Two 6010 ball bearings (50 x 80 x 16 mm) carry the turning turret of a robot arm, one above the other in a plain 80 mm bore. Measured from the shoulder under the lower bearing, the upper bearing's top face lies at 62 mm. This part keeps the two outer rings apart and passes the load from the upper one to the lower. The outer rings are open to 70.2 mm inside, and a 59 mm sleeve turns in the middle. The load is at most the robot's whole weight, 1.8 kN, pressing down steadily. The space is closed and dry. Five a year.

Two bearings take 32 of the 62 mm, which leaves a ring 30 mm long. It is turned from mild steel, since the load is small: the wall has about 940 mm2, and 1.8 kN on that is 2 MPa.

The outside is 79.9 mm, so it slides down the 80 mm bore without play that matters. The bore is 72 mm. That is wider than the outer rings' 70.2 mm opening, so the ring touches only the outer rings and stays off the seals, and it leaves 6.5 mm all round the turning sleeve.

The length is what counts. The end faces must be parallel, and the length must match the sleeve between the inner rings, or the two bearings would be loaded against each other. All rims get a 0.3 mm chamfer, so that no burr holds a ring off its face.

CAD program (build123d, mm):

```python
"""Turret outer spacer. Its lower face is z = 0, which lies 16 mm above the shoulder under the lower bearing."""

from build123d import *

LEAD_IN = 0.5
ROD_BEARING = (15, 35, 15.9, 21.4)  # 3202: two rows, since the links lie side by side and tilt their pins
SIDE_BEARING = (35, 62, 20, 43.5)  # 3007, open: two preloaded rows, since the swing's torque tilts it with up to 110 N m
TURRET_BEARING = (50, 80, 16, 59.8)  # 6010
SWING_BEARING = (25, 47, 15)  # bore, outside, width
THICK, GAP = 18, 2  # a link, and the air between two
LAYER = THICK + GAP
SIDE_THICK = 25
ROD_RECESS = (THICK - ROD_BEARING[2]) / 2
SIDE_LAYER = SIDE_THICK + GAP
CRANK_AT = -10
COUPLER_AT, FOREARM_AT, ARM_AT, FAR_LEG_AT, LEVEL_ROD_AT, WRIST_ROD_AT = (CRANK_AT + k * LAYER for k in range(1, 7))
COLUMN_DEEP = 74
POST_THICK = 2 * (COLUMN_DEEP / 2 - LAYER)
SIDE_FOREARM_AT, SIDE_ARM_AT = (-POST_THICK / 2 - k * SIDE_LAYER for k in (1, 2))  # near face of each side link, from the column's axis
HALF, PLATE = 150, 10  # outer faces of the side plates; all three plates
INNER = HALF - PLATE
FLANGE_D = 86
LEVER_AT = 93
BOSS_TOP = 92
LOWER_BEARING_AT = 30
SWING_BEARINGS = (154, 199)
PRELOAD_SHIM = (25, 35, 0.5)  # DIN 988, between the two cones: chosen for 0.02 of preload under the cap, so that the spindle has no float
NEXT, TWIN = GAP + ROD_RECESS, GAP + 2 * ROD_RECESS
FAR_REACH = INNER - LEVEL_ROD_AT - THICK + ROD_RECESS
SPACERS = {  # bore, outside, length
    "Short spacer": (15.1, 21, NEXT),
    "Twin spacer": (15.1, 21, TWIN),
    "Long spacer": (15.1, 21, NEXT + LAYER),
    "Plate spacer": (15.1, 21, FAR_REACH),
    "Side spacer": (35.1, 43, SIDE_LAYER - SIDE_BEARING[2]),
    "Column spacer": (35.1, 43, -COLUMN_DEEP / 2 - SIDE_ARM_AT - SIDE_BEARING[2]),
    "Swing inner spacer": (25.1, 31, SWING_BEARINGS[1] - SWING_BEARINGS[0] - 2 * SWING_BEARING[2] - PRELOAD_SHIM[2]),
    "Turret inner spacer": (50.1, 59, BOSS_TOP - LOWER_BEARING_AT - 2 * TURRET_BEARING[2]),
    "Turret outer spacer": (72, 79.9, BOSS_TOP - LOWER_BEARING_AT - 2 * TURRET_BEARING[2]),
    "Arm spacer": (50.1, FLANGE_D, LEVER_AT - ARM_AT - THICK),
}
UP = (Align.CENTER, Align.CENTER, Align.MIN)


def barrel(d, start, end, mode=Mode.ADD):
    with Locations((0, 0, min(start, end))):
        Cylinder(d / 2, abs(end - start), align=UP, mode=mode)


def break_rims(builder, *rims, size=LEAD_IN):
    """Chamfers the round edges given as (diameter, height)."""
    circles = builder.edges().filter_by(GeomType.CIRCLE)
    chamfer([e for e in circles if any(abs(2 * e.radius - d) < 1e-3 and abs(e.arc_center.Z - z) < 1e-3 for d, z in rims)], size)


name = "Turret outer spacer"

bore, outside, length = SPACERS[name]
with BuildPart() as ring:
    barrel(outside, 0, length)
    barrel(bore, 0, length, Mode.SUBTRACT)
    break_rims(ring, (bore, 0), (bore, length), (outside, 0), (outside, length), size=0.3)

result = ring.part
```
